- Function: takes the drive from a small hardened pinion and passes 0.62 N m, at stall, to the pinion it is pressed on.
- Driving pinion: 11 teeth, module 0.3, 25°, shift +0.2, tip Ø3.99, teeth thinned by 0.02 mm, at 9.0 mm centres with 0.08 mm of backlash. Its teeth extend past this wheel at both ends. Required ratio 49:11.
- Seat: a knurled bronze stub, Ø5.0 x 2.95, against a shoulder. The stub's end is the thrust face and must stand proud.
- The finished pair is lowered into mesh from above, shoulder side first.
- Neighbour: a Ø7 shaft turning 11.4 mm from the axis.
- Runs in grease, indoors, up to 137 rpm at 6 V.
- 50,000 a year.

At stall the teeth carry 0.62 N m / 7.35 mm = 84 N. With a 2.8 mm face at module 0.3, the root sees about 200 MPa, and some 360 in its notch. Brass yields at around 310, so this wheel is steel.

I take 42CrMo4 bar already tempered to 30 HRC. It can still be turned and hobbed, and no heat treatment follows to distort the teeth.

There are 49 teeth with a shift of -0.2, which balances the pinion's and keeps the centres at exactly 9.0. The tips are turned down to 15.15 mm for 0.09 mm of clearance at the roots; they also pass the neighbouring shaft. The thickness of 2.8 mm leaves the stub 0.15 proud. The bore is 4.98, a 0.02 mm press. Bore and teeth are both chamfered 0.3 mm on the side that goes on first.

The model, in CadQuery:

```python
"""Third wheel, drawn upside down: its upper face, with the chamfers, goes against the pinion's shoulder."""

import math
import cadquery as cq

PIN_CENTRES = 9
TIP_CLEARANCE = 0.09  # at the least
MESH_3 = dict(centres=PIN_CENTRES, module=0.3, pressure_angle=25, pinion=11, wheel=49, shift=0.2, backlash=0.08, thinning=0.02)
LEAD_IN = 0.3
WHEEL_3_T = 2.8
STUB_3_D = 5
STUB_3_PRESS = 0.02  # the bronze knurl flattens in the steel wheel, so the fit drives


def polar(radius, angle):
    return radius * math.cos(angle), radius * math.sin(angle)


def involute(angle):
    return math.tan(angle) - angle


def gears_of(centres, module, pressure_angle, pinion, wheel, shift, backlash, thinning):
    """Pinion and wheel. Where the centres are spread or the teeth are fine, the tips are turned down to keep their clearance."""
    angle, teeth = math.radians(pressure_angle), pinion + wheel
    working = math.acos(module * teeth / 2 * math.cos(angle) / centres)
    shifts = teeth * (involute(working) - involute(angle)) / (2 * math.tan(angle))
    trim = shifts - (centres / module - teeth / 2) + max(TIP_CLEARANCE / module - 0.25, 0)
    return [
        dict(
            module=module,
            pressure_angle=pressure_angle,
            teeth=count,
            shift=round(x, 3),
            thinning=round(thin, 3),
            tip_d=round(module * (count + 2 + 2 * (x - trim)), 2),
        )
        for count, x, thin in ((pinion, shift, thinning), (wheel, shifts - shift, backlash - thinning))
    ]


def wheel_of(mesh):
    return gears_of(**mesh)[1]


def gear_outline(module, pressure_angle, teeth, shift, thinning, tip_d):
    """Involute spur teeth, the first one on +x. The hob's root fillets are left out"""
    angle = math.radians(pressure_angle)
    pitch, tip = module * teeth / 2, tip_d / 2
    base, root = pitch * math.cos(angle), pitch - (1.25 - shift) * module
    thickness = module * (math.pi / 2 + 2 * shift * math.tan(angle)) - thinning

    def half(radius):
        return thickness / (2 * pitch) + involute(angle) - involute(math.acos(min(base / radius, 1)))

    flank = [root + (tip - root) * share for share in (0, 0.05, 0.15, 0.4, 0.7, 1)]
    step = 2 * math.pi / teeth
    outline = cq.Workplane("XY").moveTo(*polar(root, -half(root)))
    for k in range(teeth):
        middle = k * step
        outline = (
            outline
            .spline([polar(r, middle - half(r)) for r in flank[1:]], includeCurrent=True)
            .threePointArc(polar(tip, middle), polar(tip, middle + half(tip)))
            .spline([polar(r, middle + half(r)) for r in flank[-2::-1]], includeCurrent=True)
            .threePointArc(polar(root, middle + step / 2), polar(root, middle + step - half(root)))
        )
    return outline.close()


wheel = wheel_of(MESH_3)
tip_r = wheel["tip_d"] / 2
bore_r = (STUB_3_D - STUB_3_PRESS) / 2

# The half section, with both chamfers; its rim stands 1 mm clear of the teeth
blank = (
    cq.Workplane("XZ")
    .polyline([
        (bore_r, 0),
        (tip_r + 1, 0),
        (tip_r + 1, WHEEL_3_T - LEAD_IN - 1),
        (tip_r - LEAD_IN, WHEEL_3_T),
        (bore_r + LEAD_IN, WHEEL_3_T),
        (bore_r, WHEEL_3_T - LEAD_IN),
    ])
    .close()
    .revolve(360, (0, 0, 0), (0, 1, 0))
)

result = gear_outline(**wheel).extrude(WHEEL_3_T).intersect(blank)
```
